- A pillar that keeps two flat plates of a quadcopter body 43 mm apart.
- At each end an M3 × 8 screw comes through a 3.2 mm hole in a 3 mm plate, on the pillar's axis, and is tightened to 1 N m.
- A neighbouring upright plate holds a camera with M2 screws. They go in with 5 mm washers, 5.5 mm behind the axis of each front pillar, and so leave room for a pillar less than 6 mm across.
- Vibration from four motors; outdoor use in dust and damp.
- Low mass counts, as each frame holds eight.
- Quantity: 3,200 a year.

The length must be 43 mm face to face, and both ends need an M3 thread. A round pillar in 6061-T6 comes straight from bar on a lathe, is light and can be anodised against damp.

I make it 5 mm across. A screw at 1 N m pulls with roughly 1 / (0.2 × 0.003) = 1.7 kN. The plate bears on the ring between its 3.2 mm hole and the pillar's chamfer, 4.4 mm across. That is about 7.2 mm², so it sees some 233 MPa, against a yield of about 275 MPa. A thinner pillar would lose that margin quickly.

The screw reaches 5 mm past its plate. Each end has 6 mm of full thread in a hole drilled 7.5 mm deep, so the screw can't bottom before it clamps. The middle stays solid. Small 0.3 mm chamfers break the outer edges.

The part in CadQuery (millimetres):

```python
"""Standoff."""

from math import radians, tan
import cadquery as cq

DECK_GAP = 43                    # between the plates
M3 = 3
M3_CORE = 2.5
PLATE_THREAD_L, PLATE_DRILL_L = 6, 7.5
DRILL_POINT = 140
EDGE_BREAK = 0.3
STANDOFF_D = 5


def tapped_hole(d, core, thread, drilled):
    """A blind tapped hole down from the origin, with the drill's point."""
    return (
        cq.Workplane("XZ")
        .polyline([
            (0, 0),
            (0, -drilled - core / 2 / tan(radians(DRILL_POINT / 2))),
            (core / 2, -drilled),
            (core / 2, -thread),
            (d / 2, -thread),
            (d / 2, 0),
        ])
        .close()
        .revolve(360, (0, 0, 0), (0, 1, 0))
    )


hole = tapped_hole(M3, M3_CORE, PLATE_THREAD_L, PLATE_DRILL_L)

result = (
    cq.Workplane("XY")
    .circle(STANDOFF_D / 2)
    .extrude(DECK_GAP)
    .edges("%CIRCLE")
    .chamfer(EDGE_BREAK)
    .cut(hole.translate((0, 0, DECK_GAP)))
    .cut(hole.rotate((0, 0, 0), (1, 0, 0), 180))
)
```
